If the lower limit switch of a torch lifter fails, its slide runs down on to the foot plate. Provide a soft stop there.

Everything is centred on the lifter's 16 mm ball screw, which turns. The foot plate carries the screw's lower bearing in a recess whose mouth is 27 mm across, level with the plate; nothing may press on that bearing. An opening in the plate begins 22 mm from the axis. The slide's underside is flat over a width of 42 mm. Its guide blocks, nearer the back plate, reach 6.5 mm below that face and must not strike the foot plate.

The switch trips with the slide 18 mm above the plate, at 30 mm/s. The motor pushes with 900 N rated and 1,800 N peak. Oil mist from the screw reaches the part. We use 80 a year.

A ring round the screw keeps the push central, so the slide is not tipped on its guides. It is cut from NBR sheet, which stands the screw's oil, and glued to the foot.

The bore is 28 mm. That clears the bearing's recess by 0.5 mm all round, so the load goes into the plate and not into the bearing. The outside is 42 mm: as wide as the slide's flat face, and 1 mm short of the opening.

The area is π/4 × (42² − 28²) = 770 mm², so the rubber sees 1.2 MPa at rated force and 2.3 MPa at peak. The sheet must be 70 Shore A, with a modulus of about 5.5 MPa: at peak it gives by no more than 2.3 / 5.5 × 12 = 5 mm. The guide blocks are 12 − 6.5 = 5.5 mm above the plate when the slide touches the ring, so they stay clear; a softer sheet could let them strike.

At 12 mm high it leaves 6 mm after the switch. At 30 mm/s that gives the motor 0.2 s to stop before it touches in normal use.

The model, in CadQuery:

```python
"""Foot stop ring."""

import cadquery as cq

STOP_RING = (28, 18, 12)
FOOT_RING = (42, 28, STOP_RING[2])  # the lower stop stands on the foot, round the bearing's seat


def make_ring(outside, bore, height):
    """A plain ring about z, standing on z = 0."""
    return cq.Workplane("XY").circle(outside / 2).circle(bore / 2).extrude(height)


result = make_ring(*FOOT_RING)
```
